A spring-driven toy needs a plunger that slides 25 mm up and down in a 14.4 mm square guide, open 9.8 mm wide at the back, and turns a PA6 gear of module 0.6, 20 degrees, 19 teeth, 4.5 mm wide from the guide's middle to one side, shifted out 0.3 module, whose axis lies 13.66 mm behind the plunger's axis. Heights are from the plunger's foot: the gear's axis is 4 mm up when the plunger is raised and 29 mm up when its foot rests on the guide's floor; a 10.4 mm spring on the axis pushes up at 37 mm with 4 to 10.5 N; a 1.5 mm deck with a 10.2 mm square hole rests at 39 mm and is the raised plunger's stop in the closed toy, and above it two halves of a figure close from front and back with a 3 mm floor round a slot 5.2 mm wide and 10.2 mm from front to back. The figure passes on 100 N down and 90 N up, and until the toy is closed a slot 4.6 mm wide in the guide's front wall, ending 3.7 mm up when raised, must hold the plunger in; 200,000 a year.

Acetal slides well and runs on a PA6 gear without like rubbing on like. Moulding forms teeth, bore and head in one piece.

- The column is 14 mm square, which leaves 0.2 mm a side and stops it turning. Its 11.7 mm bore swallows the spring, under a 2 mm roof.
- Sixteen teeth at 1.885 mm pitch run from 2.2 to 30.5 mm up. Fully pressed, the top tooth is still 1.5 mm above the gear's axis, so mesh is never lost.
- The foot is the bottom stop, so a leaning child loads the column and not the teeth.
- Above the deck, a 5 x 10 mm neck carries a 10 mm wide T-head, 3 mm thick, for the figure's floor to pull on. The neck is cored to two 1.8 mm walls to avoid a thick lump. It is the weakest place under a slanting pull.
- A lug 4 mm wide and 1.4 mm proud runs in the front slot.

The model, in CadQuery:

```python
"""Rack. A hollow column with teeth on its back and a T-head for the figure. Origin: the middle of its open foot."""

from math import pi, radians, tan
import cadquery as cq

WALL = 1.5
DRAFT = 0.6
PLAY = 0.2  # running fits, on the diameter
LEAD_IN = 0.3
MODULE, PRESSURE_ANGLE, BACKLASH = 0.6, 20, 0.12
WHEEL_FORM = (1, 1.3)
FLOOR_Z = 8  # the guide's floor; this and the gear axis's 37 are heights over the ground that the toy stands on
RACK_SIZE, RACK_HEIGHT, RACK_ROOF, RACK_BORE = 14, 39, 2, 11.7
RACK_TEETH, RACK_TEETH_WIDTH, RACK_BORE_CORNER = 16, 9, 1.5
RACK_PITCH = pi * MODULE
RACK_OVERRUN = 1.5  # fully pressed, the top tooth still lies this far over the first gear's axis: the rack never leaves mesh
RACK_DATUM = RACK_SIZE / 2 + WHEEL_FORM[1] * MODULE
RACK_TIP = RACK_DATUM + WHEEL_FORM[0] * MODULE
PLINTH, NECK, NECK_CORE, T_HEAD = 10, 5, 1.4, 3
KEEPER_WIDTH, KEEPER_HEIGHT, KEEPER_OUT = 4, 2, 1.4
SPRING_D = 10.4
SPRING_WIRE = 0.8
TOP_TOOTH = 37 + RACK_OVERRUN - FLOOR_Z  # over the rack's foot
FOOT = 3  # the figure's floor under the rack's T-head, which passes on an upward pull


def rack_bore():
    """The spring's room in the rack, with a lead-in; the roof is cored out inside the spring's seat."""
    room = cq.Sketch().rect(RACK_BORE, RACK_BORE).vertices().fillet(RACK_BORE_CORNER).reset()
    mouth_size = RACK_BORE + LEAD_IN * 2
    mouth = cq.Sketch().rect(mouth_size, mouth_size).vertices().fillet(RACK_BORE_CORNER + LEAD_IN).reset()
    roof_core = (
        cq.Workplane("XY", origin=(0, 0, RACK_HEIGHT - RACK_ROOF))
        .circle((SPRING_D - 4 * SPRING_WIRE) / 2)
        .extrude(RACK_ROOF - 0.4, taper=DRAFT)
    )
    return (
        cq.Workplane("XY")
        .placeSketch(room)
        .extrude(RACK_HEIGHT - RACK_ROOF, taper=DRAFT)
        .union(cq.Workplane("XY").placeSketch(mouth).extrude(2 * LEAD_IN, taper=30))
        .union(roof_core)
    )


flank = tan(radians(PRESSURE_ANGLE))
neck_z = RACK_HEIGHT + WALL
head_z = neck_z + FOOT + PLAY
plinth_height = WALL + 0.9
neck_height = head_z - RACK_HEIGHT + 2

# the neck is cored out to two walls
core_height = head_z - neck_z
core_flare = PLINTH * tan(radians(DRAFT))
neck_core = (
    cq.Workplane("XZ", origin=(0, 0, neck_z + core_height / 2))
    .rect(NECK_CORE, core_height)
    .workplane(offset=PLINTH / 2)
    .rect(NECK_CORE + core_flare, core_height + core_flare)
    .loft(ruled=True)
)

# one half of the drafted body, mirrored at the parting plane
rack = (
    cq.Workplane("XZ")
    .moveTo(0, RACK_HEIGHT / 2)
    .rect(RACK_SIZE, RACK_HEIGHT)
    .extrude(RACK_SIZE / 2, taper=DRAFT)
    .moveTo(0, RACK_HEIGHT - 1 + plinth_height / 2)
    .rect(PLINTH, plinth_height)
    .extrude(PLINTH / 2, taper=DRAFT)
    .moveTo(0, RACK_HEIGHT - 1 + neck_height / 2)
    .rect(NECK, neck_height)
    .extrude(PLINTH / 2, taper=DRAFT)
    .moveTo(0, head_z + T_HEAD / 2)
    .rect(PLINTH, T_HEAD)
    .extrude(PLINTH / 2, taper=DRAFT)
    .cut(neck_core)
    .mirror("XZ", union=True)
)

at_datum = RACK_PITCH / 2 - BACKLASH / 2
root = at_datum / 2 + (RACK_DATUM - RACK_SIZE / 2) * flank
tip = at_datum / 2 - (RACK_TIP - RACK_DATUM) * flank
teeth = cq.Workplane("YZ", origin=(-RACK_TEETH_WIDTH / 2, 0, 0))
for k in range(RACK_TEETH):
    z = TOP_TOOTH - k * RACK_PITCH
    teeth = teeth.polyline(
        [(RACK_SIZE / 2, z - root), (RACK_TIP, z - tip), (RACK_TIP, z + tip), (RACK_SIZE / 2, z + root)]
    ).close()
teeth = teeth.extrude(RACK_TEETH_WIDTH)

# holds the rack in its guide until the toy is closed
keeper = cq.Workplane("XY").box(KEEPER_WIDTH, KEEPER_OUT, KEEPER_HEIGHT).translate(
    (0, -(RACK_SIZE + KEEPER_OUT) / 2, KEEPER_HEIGHT)
)

result = rack.union(teeth).union(keeper).cut(rack_bore())
```
